Machine builders plug their own air and signal lines into the back of a robot's cable bracket. This part closes the opening there and holds the sockets.
- Opening: 51 mm wide, 40 mm high, in a flat milled face.
- Threads round it: four M3 on 61 x 52 mm, centred on the opening.
- Ports: two push-in air unions for 4 mm tube and one eight-pole signal socket. All have M10 x 1 threads 12 mm long and nuts 12 mm across flats, tightened from behind, inside the opening.
- Load: tubes and plugs pushed in and pulled out by hand.
- Must come off with its ports when the harness is serviced.
- Room: 75 x 70 mm.
- Dry indoor air; 1,000 a year.

This is a flat cover with holes, so it is laser cut from 1.52 mm DC01 sheet and needs no bending. Steel of that thickness is stiff enough over a 51 mm opening for plugs pushed in by hand, and it leaves most of the ports' 12 mm thread for the nuts.

The three 10.3 mm holes stand in a level row, 17.5 mm apart. A nut 12 mm across flats is 13.9 mm across corners, so 3.6 mm stays free between neighbours. The outer nuts still clear the sides of the opening by 1.1 mm, and the panel lifts out with everything mounted.

The outline is 69 x 60 mm with 3 mm corners. That leaves 2.3 mm of metal outside each 3.4 mm screw hole.

The model, in CadQuery:

```python
"""User panel."""

import cadquery as cq

CLEAR = {3: 3.4, 4: 4.5, 5: 5.5, 8: 9}
SHEET = 1.52
PANEL_SIZE = (69, 60)
PANEL_PITCH = (61, 52)
PORT_PITCH, PORT_D = 17.5, 10  # air unions and signal socket, M10 x 1

USER_PORTS = [(-PORT_PITCH, 0), (PORT_PITCH, 0), (0, 0)]

plate = cq.Workplane("XY").rect(*PANEL_SIZE).extrude(SHEET).edges("|Z").fillet(3)
holes = (
    cq.Workplane("XY")
    .rarray(*PANEL_PITCH, 2, 2)
    .circle(CLEAR[3] / 2)
    .extrude(SHEET)
)
ports = cq.Workplane("XY").pushPoints(USER_PORTS).circle((PORT_D + 0.3) / 2).extrude(SHEET)

result = plate.cut(holes).cut(ports)
```
